- Last gear of a small linear actuator; it turns the lead screw.
- Datum: the lower face of the screw's bearing, whose inner ring measures 12.6 mm outside. Depths are measured down from it.
- Mating pinion: module 0.5, 12 teeth, profile shift +0.35, 18.5 mm from the screw's axis, with teeth from 2.3 to 11.7 mm deep.
- The screw has an 8 mm journal that ends 5.7 mm deep, with a flat 3.2 mm from its axis, then an M6 end that stops 11.2 mm deep. A thin M6 nut, 3 mm high, clamps the gear against the bearing's inner ring.
- The housing's roof is 2 mm deep, with an 18.5 mm hole round the screw.
- Another wheel sweeps across below the screw's end, 11.7 mm deep.
- Torque: 2.8 N m rated, 4.6 N m peak, at up to 150 rpm, in grease.
- Reduction from the pinion: about 5 to 1.
- 800 a year.

With 62 teeth the ratio is 5.17. A shift of −0.35 balances the pinion's +0.35 and keeps the 18.5 mm centre distance.

The peak tooth force is 4.6 / 0.0155 = 297 N. On a 7 mm face, with a form factor of about 0.4, that is some 210 MPa at the root, so I choose 16MnCr5: turned, broached, hobbed and case-hardened.

Depth is tight. An 11 mm neck reaches up through the housing's hole to press on the bearing's inner ring alone, and keeps the teeth 0.7 mm below the roof. Underneath, the nut sits in a recess 16 mm wide and 2.5 mm deep, so only 0.5 mm of it stands out and it clears the wheel below.

The bore follows the journal's flat, which carries the torque; the nut only clamps. The corners of neck and recess have 0.8 mm fillets.

The model, in CadQuery:

```python
"""Output gear. z = 0 on its lower face, 9.7 below the bearing's lower face, and Z points up to the bearing; OUTPUT_Z and BEARING_TOP are heights in the actuator."""

import math
import cadquery as cq


def sin(angle):
    return math.sin(math.radians(angle))


def cos(angle):
    return math.cos(math.radians(angle))


MODULE, GEAR_SHIFT, BACKLASH = 0.5, 0.35, 0.04
OUTPUT_TEETH = 62
OUTPUT_Z, OUTPUT_W, OUTPUT_HUB, HUB_FILLET, OUTPUT_RECESS, JOURNAL_D, JOURNAL_FLAT = 22.3, 7, 11, 0.8, (16, 2.5), 8, 3.2
BEARING_W = 11
BEARING_TOP = 43
BEARING_Z = BEARING_TOP - BEARING_W


def flatted(d, flat):
    """A round with a flat toward X."""
    y = math.sqrt((d / 2) ** 2 - flat**2)
    return cq.Workplane("XY").moveTo(flat, -y).lineTo(flat, y).threePointArc((-d / 2, 0), (flat, -y)).close()


def teeth(module, count, shift):
    """Involute gear, 20 degrees, with a gap on X."""
    pitch = module * count / 2
    base, tip, root = pitch * cos(20), pitch + module * (1 + shift), pitch - module * (1.25 - shift)

    def involute(r):
        t = math.acos(min(1, base / r))
        return math.degrees(math.tan(t) - t)

    width = math.degrees((module * (math.pi / 2 + 2 * shift * math.tan(math.radians(20))) - BACKLASH) / (2 * pitch)) + involute(pitch)

    def flank(r, side, n):
        angle = 360 * (n + 0.5) / count + side * (width - involute(r))
        return (r * cos(angle), r * sin(angle))

    middle = (root + tip) / 2
    profile = cq.Workplane("XY").moveTo(*flank(root, -1, 0))
    for k in range(count):
        if k > 0:
            profile = profile.lineTo(*flank(root, -1, k))
        profile = (
            profile.threePointArc(flank(middle, -1, k), flank(tip, -1, k))
            .lineTo(*flank(tip, 1, k))
            .threePointArc(flank(middle, 1, k), flank(root, 1, k))
        )
    return profile.close()


hub = cq.Workplane("XY").circle(OUTPUT_HUB / 2).extrude(BEARING_Z - OUTPUT_Z)
recess = (
    cq.Workplane("XY")
    .circle(OUTPUT_RECESS[0] / 2)
    .extrude(OUTPUT_RECESS[1])
    .faces(">Z")
    .edges()
    .fillet(HUB_FILLET)
)

hub_reach = OUTPUT_HUB / 2 + 1
gear = (
    teeth(MODULE, OUTPUT_TEETH, -GEAR_SHIFT)
    .extrude(OUTPUT_W)
    .union(hub)
    .edges(
        cq.selectors.BoxSelector(
            (-hub_reach, -hub_reach, OUTPUT_W - 0.1),
            (hub_reach, hub_reach, OUTPUT_W + 0.1),
            boundingbox=True,
        )
    )
    .fillet(HUB_FILLET)
    .cut(flatted(JOURNAL_D + 0.04, JOURNAL_FLAT + 0.04).extrude(BEARING_Z - OUTPUT_Z))
    .cut(recess)
)

result = gear
```
